- The stub on which a robot's wrist hangs and swings. It is fixed to the wrist and turns in bearings in the arm.
- Datum: the arm's mid-plane, y = 0; y runs outward along the pivot.
- The wrist's flat disc ends at y = 110. It has a 30 mm centre bore and six 11 mm holes on a 58 mm circle. Behind the disc a lever with a 31 mm hole begins at y = 84.
- From y = 113 to 136 the shaft turns in a 106 mm hole in the arm's wall, which it must not touch.
- Two bearings, 80 mm bore, fill y = 136 to 180. A retaining plate on the outer end must be able to clamp their inner rings, with M8 screws on a 50 mm circle.
- Load: 1.7 kN down at y = 0, and 1.3 kN along y, 295 mm below the pivot. The 1.3 kN may also act across the pivot, at y = 0. The rod that keeps the wrist level then pulls at the lever, at y = 40, with up to 9 kN.
- Play here shows at the tool.
- Required: 300 a year.

The wrist hangs to one side of its bearings, so the shaft works mainly in bending. At the bearings' middle, 1.7 kN × 158 mm + 1.3 kN × 295 mm makes 0.65 kN m. The rod's pull asks more: 9 kN × 118 mm + (1.7 + 1.3) kN × 158 mm makes 1.54 kN m, if all pull the same way. The solid 80 mm journal sees only 31 MPa from that. Its size comes from the bearings, and stress is no concern.

It is turned from 42CrMo4 bar and ground on the journal, 0.01 mm over size so the inner rings cannot creep.

A collar 98 mm across and 26 mm thick fills the space between disc and bearings. It gives the rings a shoulder and the disc a broad seat. Six M10 threads, 23 mm deep, take screws through the disc. At the disc's face the bending is at most 9 kN × 70 mm + 3 kN × 110 mm, or 0.96 kN m. It adds 11 kN to the most loaded one, well below its preload. A 30 mm pilot centres the shaft in the disc.

The journal ends at y = 179, 1 mm short of the rings, so the retaining plate presses on them and not on the shaft. Three M8 threads hold it.

The model, in CadQuery:

```python
"""Wrist shaft. It stands along z, which is the brief's y: z = 0 is the arm's mid-plane, and up is outward."""

import math
import cadquery as cq

UP = (0, 0, 1)
DOWN = (0, 0, -1)
REAR = (1, 0, 0)
PITCH = {3: 0.5, 4: 0.7, 5: 0.8, 6: 1, 8: 1.25, 10: 1.5, 12: 1.75, 16: 2, 20: 2.5}
TAP_DRILL = {3: 2.5, 4: 3.3, 5: 4.2, 6: 5, 8: 6.8, 10: 8.5, 12: 10.2, 16: 14, 20: 17.5}


def polar(radius, angle, about=(0, 0)):
    return about[0] + radius * math.cos(math.radians(angle)), about[1] + radius * math.sin(math.radians(angle))


def circle_of(count, d, start=0.0):
    return [polar(d / 2, start + 360 * k / count) for k in range(count)]


PLAY = 0.04
GRIP = 0.01
WRIST_BEARING_AT = 136
DISC_OUTSIDE = 110
WRIST_SHAFT_SCREWS = circle_of(6, 58)
END_PLATE_SCREWS = circle_of(3, 50, 30)


def turned(points):
    """A solid turned about z from (radius, z) points."""
    return cq.Workplane("XZ").polyline(points).close().revolve(360, (0, 0), (0, 1))


def tapped_holes(z, way, spots, d, depth):
    """Blind tapped holes into the face at z that looks `way`."""
    core = TAP_DRILL[d]
    deep = depth + 3 * PITCH[d]  # how deep the drill cuts its full diameter
    hole = turned([
        (0, -deep - 0.3 * core),
        (core / 2, -deep),
        (core / 2, -depth),
        (d / 2, -depth),
        (d / 2, 0),
        (0, 0),
    ]).val()
    face = cq.Plane(origin=(0, 0, z), xDir=REAR, normal=way)
    return cq.Workplane(face).pushPoints(spots).eachpoint(lambda place: hole.moved(place), True)


spigot = (30 - PLAY) / 2
disc = 98 / 2
journal = (80 + GRIP) / 2

result = (
    turned([
        (0, 70),
        (spigot - 1, 70),
        (spigot, 70 + 1),
        (spigot, DISC_OUTSIDE),
        (disc - 1, DISC_OUTSIDE),
        (disc, DISC_OUTSIDE + 1),
        (disc, WRIST_BEARING_AT - 1),
        (disc - 1, WRIST_BEARING_AT),
        (journal, WRIST_BEARING_AT),
        (journal, 179 - 1),
        (journal - 1, 179),
        (0, 179),
    ])
    .cut(tapped_holes(DISC_OUTSIDE, DOWN, WRIST_SHAFT_SCREWS, 10, 23))
    .cut(tapped_holes(179, UP, END_PLATE_SCREWS, 8, 18))
)
```
